Design a round robot's hinged top cover; origin at its centre on the floor, x forward.

It lies over a deck at z 48.5, inside a rim of radius 137.5. In front are a fixed panel edge at x 85, z 52, the panel's underside at z 50 closing the cradles' slots from above, and a collar of radius 24.2 about x 85. It opens 100° about the line x 95, z 48. Two cradles at y ±72 take pivots in slots 3.8 wide and 25.8 across. The gap through each, x 79.9 to 103.6, is 16.4 wide, 20.4 from x 90.6 and 23.6 from x 99.4; behind it the deck sinks to z 46.6 as far as x 59.9. The cradles' undersides, z 45, can be stops. Below the cradles, a width of 23.6 is free within 15 of the pivot line, as far forward as x 103.6.

Shut, it keeps a dust container down at z 49.5, x 23, y ±45. A 6 x 2 magnet waits in the deck at x -122, its top at z 48.4. A notch behind, 24.6 wide, admits a finger. Open, it takes 6 N at its far edge. Volume: 100,000 a year.

The pivots lie under the fixed panel, so the lid needs arms that pass round the panel's edge. Each is a swan neck with an inner radius of 10.9 about the pivot; the panel's top corner is at 10.8. A bar at its knee meets the cradle's underside at 100°.

The 6 N push, 230 from the neck's lowest section, puts 6 x 230 / 2 = 690 N mm on each. At 16 x 3.6 mm that is about 20 MPa, which ABS carries. Three gussets spread it into the 2 mm plate.

Ribs end 0.2 above the deck, so a hand leaning on the lid is supported, and two more meet the dust container. A boss holds a magnet 0.2 from the deck's. In the notch, the edge is undercut by 1.3 for a fingernail, and small ribs give grip. Three raised arcs stand 0.45 high behind the collar.

ABS is injection moulded, arms included, so the hinge adds no pieces.

CAD program (build123d, mm):

```python
"""Lid."""

import math
from build123d import *

WALL, THIN, RIB = 2, 1.5, 1.2
LEAST_DRAFT = 0.6
LEAD = 0.3
RADIUS, TOP = 150, 52
DECK = 48.5
NOTCH_W = 24.6
LID_R, BEVEL_W, BEVEL_H = 135, 2.4, 1.6
SEAM_X = 85
LID_END = 84.1
ARCS, ARC_SPAN, GRIP_RIBS, GRIP_SPAN = (33, 42, 51), 124, 8, 8.5
COLLAR_R = 24.2
HINGE_X, HINGE_Y, HINGE_Z, LID_SWING = 95, 72, 48, 100
ARM_W, ARM_T, CHEEK_W, PIVOT_D, PIVOT_L = 16, 3.6, 2, 3.6, 2.6
STOP_W, STOP_Z, STOP_TOP, STOP_FRONT, GUSSET_L = 23, 45, 38, 8.2, 20
MAGNET_X, MAGNET_D, MAGNET_T = -122, 6, 2
BIN_TOP = 48
LATCH_X = 23


def level(z):
    return Plane.XY.offset(z)


def both(*spots):
    """Each spot and its mirror image across the centre line."""
    return [(x, side * y) for x, y in spots for side in (1, -1)]


def polar(r, angle):
    return r * math.cos(math.radians(angle)), r * math.sin(math.radians(angle))


def turned(*outline):
    """A solid of revolution about z, from its (radius, height) corners."""
    with BuildPart() as solid:
        with BuildSketch(Plane.XZ):
            Polygon(*outline, align=None)
        revolve()
    return solid.part


def posts(spots, d, root, tip, mode=Mode.ADD):
    """Round posts with draft, d across at their root."""
    lean = abs(tip - root) * math.tan(math.radians(LEAST_DRAFT))
    with Locations(*spots):
        add(turned((0, root), (d / 2, root), (d / 2 - lean, tip), (0, tip)), mode=mode)


def bores(spots, d, mouth, end, lead=LEAD, draft=0):
    """Holes with a lead-in at their mouth, where they are d across."""
    lean = abs(end - mouth) * math.tan(math.radians(draft))
    with Locations(*spots):
        add(turned((0, mouth), (d / 2 + lead, mouth), (d / 2, mouth + math.copysign(lead, end - mouth)), (d / 2 - lean, end), (0, end)), mode=Mode.SUBTRACT)


def span(x0, x1, y0, y1, mode=Mode.ADD):
    """A rectangle between its edges."""
    with Locations(((x0 + x1) / 2, (y0 + y1) / 2)):
        Rectangle(abs(x1 - x0), abs(y1 - y0), mode=mode)


def block(x0, x1, y0, y1, z0, z1):
    return Solid.make_box(abs(x1 - x0), abs(y1 - y0), abs(z1 - z0), Plane((min(x0, x1), min(y0, y1), min(z0, z1))))


def prism(plane, width, *outline):
    """A profile on a plane, drawn out to both sides of it."""
    with BuildPart() as solid:
        with BuildSketch(plane):
            Polygon(*outline, align=None)
        extrude(amount=width / 2, both=True)
    return solid.part


def top_plate():
    """The bevelled disc that the lid and the front panel are cut from."""
    return turned((0, TOP - WALL), (LID_R - 2.8, TOP - WALL), (LID_R - 1.8, DECK), (LID_R, DECK), (LID_R, TOP - BEVEL_H), (LID_R - BEVEL_W, TOP), (0, TOP))


def arm_envelope():
    """The width of a hinge arm, which narrows downward from the pivots."""
    with BuildPart() as envelope:
        with BuildSketch(Plane.YZ.offset(LID_END - 5)):
            Polygon((-ARM_W / 2, TOP), (-ARM_W / 2, HINGE_Z), (0.2 - ARM_W / 2, HINGE_Z - 18), (ARM_W / 2 - 0.2, HINGE_Z - 18), (ARM_W / 2, HINGE_Z), (ARM_W / 2, TOP), align=None)
        extrude(amount=25)
    return envelope.part


def stop_face(z):
    """The x, at a height, of the face that lies level under the cradle when the lid is fully open."""
    swing = math.radians(LID_SWING)
    return HINGE_X + (HINGE_Z - STOP_Z + (z - HINGE_Z) * math.cos(swing)) / math.sin(swing)


def hinge_arm():
    """A swan neck that swings round the front panel's edge, with a stop bar at its knee"""
    inner, r, stop_foot = HINGE_X - LID_END, PIVOT_D / 2, STOP_TOP - 3.4
    with BuildPart() as arm:
        with BuildSketch(Plane.XZ):
            with Locations((HINGE_X, HINGE_Z)):
                Circle(inner + ARM_T)
                knee = STOP_TOP - HINGE_Z
                Polygon((-20, -20), (6, -20), (6, knee), (ARM_T + 0.25, knee), (ARM_T + 0.1, r), (0.25, r), (0.25, 0), (-20, 0), align=None, mode=Mode.INTERSECT)
            with BuildSketch(mode=Mode.SUBTRACT):
                with Locations((HINGE_X, HINGE_Z)):
                    Circle(inner)
                    Polygon((-20, -20), (0, -20), (0.25, 0), (-20, 0), align=None, mode=Mode.INTERSECT)
            span(LID_END - ARM_T, LID_END, HINGE_Z, TOP - 1)
        extrude(amount=ARM_W, both=True)
        add(arm_envelope(), mode=Mode.INTERSECT)
        add(prism(Plane.XZ, STOP_W, (stop_face(STOP_TOP), STOP_TOP), (stop_face(stop_foot), stop_foot), (HINGE_X + STOP_FRONT - 0.1, STOP_TOP - 2), (HINGE_X + STOP_FRONT, STOP_TOP)))
        # each pivot stands on a cheek, which gives it its whole section at the root
        for side in (1, -1):
            with BuildSketch(Plane.XZ.offset(side * ARM_W / 2)):
                with Locations((HINGE_X, HINGE_Z)):
                    Circle(r)
            extrude(amount=side * (CHEEK_W + PIVOT_L))
            add(block(HINGE_X, HINGE_X + ARM_T + 0.1, side * ARM_W / 2, side * (ARM_W / 2 + CHEEK_W), HINGE_Z - r, HINGE_Z + r))
            add(block(HINGE_X + 0.25, HINGE_X + ARM_T + 0.1, side * (ARM_W / 2 - 0.5), side * ARM_W / 2, HINGE_Z - r, HINGE_Z))
        # gussets that spread the arm's moment into the lid
        for y in (1 - ARM_W / 2, 0, ARM_W / 2 - 1):
            root, under = LID_END - ARM_T, TOP - WALL
            add(prism(Plane.XZ.offset(y), RIB, (root + 1, under + 0.5), (root + 1, under - 3), (root - 2, under - 3), (root - GUSSET_L, under - 0.4), (root - GUSSET_L, under + 0.5)))
    return arm.part


with BuildPart() as lid:
    add(top_plate())
    with BuildSketch():
        span(LID_END, RADIUS, -RADIUS, RADIUS)
        with Locations((SEAM_X, 0)):
            Circle(COLLAR_R + 0.4)
    extrude(amount=TOP, mode=Mode.SUBTRACT)
    # three raised arcs behind the collar
    with BuildSketch(Plane((SEAM_X, 0, TOP), x_dir=(*polar(1, 180 - ARC_SPAN / 2), 0), z_dir=(*polar(1, 90 - ARC_SPAN / 2), 0))):
        with Locations(*[(r, -0.55) for r in ARCS]):
            Circle(1)
    revolve(axis=Axis((SEAM_X, 0, 0), (0, 0, 1)), revolution_arc=ARC_SPAN)
    with Locations(*both((0, HINGE_Y))):
        add(hinge_arm())
    # grip ribs on the bevel, in the notch
    with PolarLocations(0, GRIP_RIBS, start_angle=180 - GRIP_SPAN / 2, angular_range=GRIP_SPAN, endpoint=True):
        add(prism(Plane.XZ, RIB, (LID_R - 0.1, TOP - BEVEL_H), (LID_R - 0.1, TOP - 1), (LID_R - THIN, TOP - 0.1), (LID_R - BEVEL_W, TOP - 0.1)))
    # room for a fingernail under the edge, in the notch
    add(block(-LID_R - 1, 4 - LID_R, 2 - NOTCH_W / 2, NOTCH_W / 2 - 2, DECK, DECK + 1.3), mode=Mode.SUBTRACT)
    # ribs that meet the deck when the lid is leant on, ribs that push the dust box home, and the magnet's seat
    with BuildSketch(level(TOP - WALL)):
        with Locations((-40, 0), (-85, 0)):
            Rectangle(1, 190)
        with Locations(*both((15, 95))):
            Rectangle(111, 1)
    extrude(amount=DECK + 0.2 - TOP + WALL)
    with BuildSketch(level(TOP - WALL)):
        with Locations(*both((LATCH_X, 45))):
            Rectangle(40, 1)
    extrude(amount=BIN_TOP + THIN - TOP + WALL)
    posts([(MAGNET_X, 0)], MAGNET_D + 2.4, TOP - WALL, DECK + 0.1)
    bores([(MAGNET_X, 0)], MAGNET_D + 0.1, DECK + 0.1, DECK + 0.1 + MAGNET_T, 0.2)

result = lid.part
```
